Please design the door leaf that closes the left half of a delivery robot's upper cargo bay. We need 3,000 a year, white, in a hotel corridor.

Positions are mm ahead of the wheel axle, left of the middle, and above the floor. The outer face runs 4 mm inside the body's skin surface, round the front corner. Neighbours: a band whose top is at 608.5; a hood edge at 942; the mirrored leaf at the middle; the side shell's edge, 101 ahead at 600 high, 93 at 820 and 127 at 940. A sensor pod hangs in between the leaves: its underside is at 915 out to 42 left, then rises to 935 at 76. Behind the leaf is the bay liner, open to the front; at the middle its front edge lies 231 ahead at 633 high and 195 ahead at 896 high.

Two 3 mm hinge plates carry the leaf, undersides at 617.4 and 902.1, with M3 threads at (232, 20), (229, 85), (214, 140), (173, 185) below and (192, 42), (189, 88), (175, 140), (146, 174) above. No fixing may show outside.

A curved, visible skin at 3,000 a year suits injection moulding in ABS, drawn forward, with a 3 mm wall.

The leaf stands from 610 to 937.5 high. It keeps 1.5 mm over the band, 2.5 mm to the side shell's edge and 1.25 mm to the middle, so the two leaves part by 2.5. A notch in the top inner corner runs 3 mm under the pod's chin and slopes up beside it.

Two ledges inside follow the wall round the corner and lie under the hinge plates. They are 1.6 mm thick and only slightly thicker at the root, under 0.6 of the wall, so that they don't leave sink marks on the front. Each has four 3.4 mm holes for M3 screws. The holes lie across the mould's pull, so they are drilled afterwards instead of needing slides.

A rib 8 mm deep and 1.8 thick stiffens the free edge where the leaves meet. It runs from 649 to 880 high, and so stops short of the liner's edges, which it would otherwise hit.

CAD program (CadQuery, mm):

```python
"""Upper left leaf. Ahead is -x and left is -y; the origin lies on the floor, below the middle of the wheel axle."""

import math
import cadquery as cq

LENGTH, WIDTH, HEIGHT = 549, 459, 1081
WALL = 3
DRAFT = math.tan(math.radians(1))
RIB_DRAFT = math.tan(math.radians(0.55))
SKIN = [(-260, 20, 265, 20, 222, 3.3, 3.3), (-265, 95, 269, 95, 226, 3.3, 3.3), (-269, 175, 272, 175, 228.5, 3.3, 3.3),
        (-270, 260, 274, 260, 229.5, 3.3, 3.3), (-267, 365, 274, 365, 229.5, 3.3, 3.3), (-259, 480, 273, 480, 228.5, 3.3, 3.3),
        (-248, 600, 270, 600, 226.5, 3.35, 3.3), (-236, 720, 265, 725, 223, 3.4, 3.3), (-225, 810, 256, 830, 218, 3.4, 3.2),
        (-216, 866, 236, 910, 214, 3.4, 3), (-207, 903, 200, 974, 209, 3.45, 2.8), (-196, 931, 163, 1020, 203, 3.55, 2.7),
        (-183, 955, 135, 1052, 195, 3.75, 2.8), (-172, 971, 113, 1071, 184, 4.1, 3), (-164, 980, 94, 1079, 171, 4.5, 3.2)]
RING_POINTS = 20
TOP_RUN, TOP_RISE = SKIN[-1][2] - SKIN[-1][0], SKIN[-1][3] - SKIN[-1][1]
SCREEN = cq.Plane(origin=(SKIN[-1][0], 0, SKIN[-1][1]), xDir=(TOP_RUN, 0, TOP_RISE), normal=(-TOP_RISE, 0, TOP_RUN))
EDGE = [(-112, 240), (-107, 420), (-101, 600), (-94, 765), (-93, 820), (-98, 856), (-111, 886), (-123, 915), (-127, 940),
        (-122, 957), (-106, 972), (-54, 998), (8, 1024), (70, 1048), (200, 1096)]
DOOR_INSET = 4
LEAF_Z = (610, 937.5)
LEAF_GAP = 2.5
BROW_Z = 942
POD_CHIN_Z = 915
POD_EAR_Y = 83
SHELF_Z, SHELF_T = 595, 4
ROOF_Z = 915
SHELF_TOP = SHELF_Z + SHELF_T
WEB_T = 1.8
WEB_H = 8
CLEARANCE = {3: 3.4, 3.5: 3.9, 4: 4.5, 5: 5.5, 6: 6.6}  # ISO 273 medium
BUSH_FLANGE = 1
ARM_T = 4
ARM_RISE = 13
ARM_END_GAP = 4.5
ARM_Z = (SHELF_TOP + ARM_RISE, ROOF_Z - ARM_END_GAP - ARM_T)
HINGE_T = 3
HINGE_PLAY = 0.4
HINGE_LAP = 5
LEDGE_T = 1.6
LEDGE_WAY = -1  # both ledges lie under their plate
LEDGE_SCREWS = [[(-232, 20), (-229, 85), (-214, 140), (-173, 185)],
                [(-192, 42), (-189, 88), (-175, 140), (-146, 174)]]  # x, distance from the middle
LINER_WALL = 3.2
LINER_DRAFT = math.tan(math.radians(0.6))
LINER = (632, 897)  # bottom and top at LINER_DATUM
LINER_DATUM = -170
LINER_MOUTH = [(615, -233), (810, -211), (905, -193)]  # z, front


def hinge_heights():
    """The middle of the leaf's bottom and top hinge plate: both lie between the two arms that swing the leaf."""
    low, high = ARM_Z
    clear = BUSH_FLANGE + HINGE_PLAY + HINGE_T / 2
    return low + ARM_T + clear, high - clear


def liner_lips():
    """The height of the middle of the liner's bottom and top front edge."""
    (bottom, top), lips = LINER, []
    for z, way, ((z0, x0), (z1, x1)) in ((bottom, 1, LINER_MOUTH[:2]), (top, -1, LINER_MOUTH[-2:])):
        x = x0 + (x1 - x0) * (z + way * LINER_WALL / 2 - z0) / (z1 - z0)
        lips.append(z + way * (LINER_WALL / 2 + LINER_DRAFT * (x - LINER_DATUM)))
    return lips


def ledge_stations(end):
    """The screws along a ledge: x, distance from the middle, and how far plate and ledge lap to either side along x."""
    line = LEDGE_SCREWS[end]
    return [(x, y, HINGE_LAP * math.dist(a, b) / (b[1] - a[1])) for (x, y), a, b in zip(line, line[:1] + line, line[1:] + line[-1:])]


def ledge_screws():
    return [(x, -y, z + LEDGE_WAY * (HINGE_T / 2 + LEDGE_T - RIB_DRAFT * (lap - 2)))
            for end, z in enumerate(hinge_heights()) for x, y, lap in ledge_stations(end)]


def oval_point(angle, power):
    c, s = math.cos(math.radians(angle)), math.sin(math.radians(angle))
    r = (abs(c) ** power + abs(s) ** power) ** (-1 / power)
    return r * c, r * s


def ring(row):
    """Points round the left half of a section, from the front to the rear."""
    xf, zf, xr, zr, half, front, rear = row
    unit = [oval_point(180 * k / RING_POINTS, front if 2 * k < RING_POINTS else rear) for k in range(RING_POINTS + 1)]
    return [cq.Vector(xf + (xr - xf) * (1 - c) / 2, -half * s, zf + (zr - zf) * (1 - c) / 2) for c, s in unit]


def ring_wire(points):
    points = [cq.Vector(p.x, p.y if 0 < k < RING_POINTS else 0, p.z) for k, p in enumerate(points)]
    tangents = [cq.Vector(0, points[1].y, 0), cq.Vector(0, -points[-2].y, 0)]
    left = cq.Edge.makeSpline(points, tangents, parameters=[float(k) for k in range(len(points))], scale=False)
    return cq.Wire.assembleEdges([left, left.mirror("XZ")])


def skin_rows():
    """SKIN with a faired row between each two."""
    run = [0.0]
    for a, b in zip(SKIN, SKIN[1:]):
        run.append(run[-1] + math.dist(a[:5], b[:5]))
    curves = [cq.Edge.makeSpline([cq.Vector(s, v, 0) for s, v in zip(run, column)], parameters=run) for column in zip(*SKIN)]
    stations = sorted(run + [(a + b) / 2 for a, b in zip(run, run[1:])])
    return [[curve.positionAt(s, mode="parameter").y for curve in curves] for s in stations]


RINGS = [ring(row) for row in skin_rows()]
FLANK = cq.Workplane(obj=cq.Solid.makeLoft([ring_wire(r) for r in RINGS])).faces("<Y").val()


def skin(inset):
    """The plain body, the inset further in."""
    rings = [[p - FLANK.normalAt(p).normalized() * inset for p in r] for r in RINGS]
    top = cq.Plane(SCREEN.toWorldCoords((0, 0, -inset)), SCREEN.xDir, SCREEN.zDir)
    rings[0] = [cq.Vector(p.x, p.y, SKIN[0][1]) for p in rings[0]]
    rings[-1] = [p.projectToPlane(top) for p in rings[-1]]
    return cq.Solid.makeLoft([ring_wire(r) for r in rings])


def ahead_of_edge(gap):
    """All that lies in front of the side shells' edge."""
    line = [(x - gap, z) for x, z in EDGE]
    return (
        cq.Workplane("XZ")
        .spline(line)
        .lineTo(line[-1][0], HEIGHT + 100)
        .lineTo(-LENGTH, HEIGHT + 100)
        .lineTo(-LENGTH, 0)
        .lineTo(line[0][0], 0)
        .close()
        .extrude(WIDTH, both=True)
    )


def web(y, z0, z1, body, stations=17):
    """A drafted stiffening rib up the front wall round the body."""
    half = [(run, WEB_T / 2 + DRAFT * run) for run in (-WEB_H, 2 * WALL)]
    section = half + [(run, -side) for run, side in half[::-1]]
    wires = []
    for k in range(stations):
        z = z0 + (z1 - z0) * k / (stations - 1)
        inside = cq.Edge.makeLine(cq.Vector(0, y, z), cq.Vector(-LENGTH, y, z)).intersect(body)
        foot = min(v.X for v in inside.Vertices())
        wires.append(cq.Wire.makePolygon([cq.Vector(foot - a, y + b, z) for a, b in section], close=True))
    return cq.Solid.makeLoft(wires)


def ledge(end):
    """A thin drafted shelf that follows the leaf's wall round its corner; both ends run out toward the wall."""
    stations, wires = [cq.Vector(*station) for station in ledge_stations(end)], []
    middle = hinge_heights()[end] + LEDGE_WAY * (HINGE_T + LEDGE_T) / 2
    first, last = (b + (b - a) * (HINGE_LAP / abs(b.y - a.y)) for a, b in (stations[1::-1], stations[-2:]))
    for station, flare in ((first, -0.3), *[(s, 0) for s in stations[1:-1]], (last, 0.3)):
        x, y, lap = station.toTuple()
        half = [(x + run, flare * (run - lap) - y, LEDGE_T / 2 - RIB_DRAFT * (run + lap)) for run in (-4 * lap, lap)]
        points = [(a, b, middle - t) for a, b, t in half] + [(a, b, middle + t) for a, b, t in half[::-1]]
        wires.append(cq.Wire.makePolygon([cq.Vector(*p) for p in points], close=True))
    return cq.Solid.makeLoft(wires, True)


def leaf_back():
    low, high = LEAF_Z
    floor, ceiling = liner_lips()
    inner = skin(DOOR_INSET + WALL)
    blank = cq.Workplane("XY", origin=(-300, -WIDTH, low)).box(300, WIDTH - LEAF_GAP / 2, high - low, centered=False)
    # notch for the pod's chin
    notch = (
        cq.Workplane("YZ")
        .polyline([(0, POD_CHIN_Z - 3), (0, BROW_Z), (-POD_EAR_Y - 3, BROW_Z), (-50, POD_CHIN_Z - 3)])
        .close()
        .extrude(-300)
    )
    return (
        ahead_of_edge(LEAF_GAP)
        .intersect(blank)
        .cut(notch)
        .cut(cq.Workplane(obj=inner))
        .union(cq.Workplane(obj=ledge(0)))
        .union(cq.Workplane(obj=ledge(1)))
        .union(cq.Workplane(obj=web(-2 * LEAF_GAP, floor + 2 * WEB_H, ceiling - 2 * WEB_H, inner)))  # down the meeting edge
    )


def left_leaf():
    screws = cq.Workplane("XY").pushPoints(ledge_screws()).cylinder(3 * LEDGE_T, CLEARANCE[3] / 2)
    return leaf_back().intersect(cq.Workplane(obj=skin(DOOR_INSET))).cut(screws)


result = left_leaf()
```
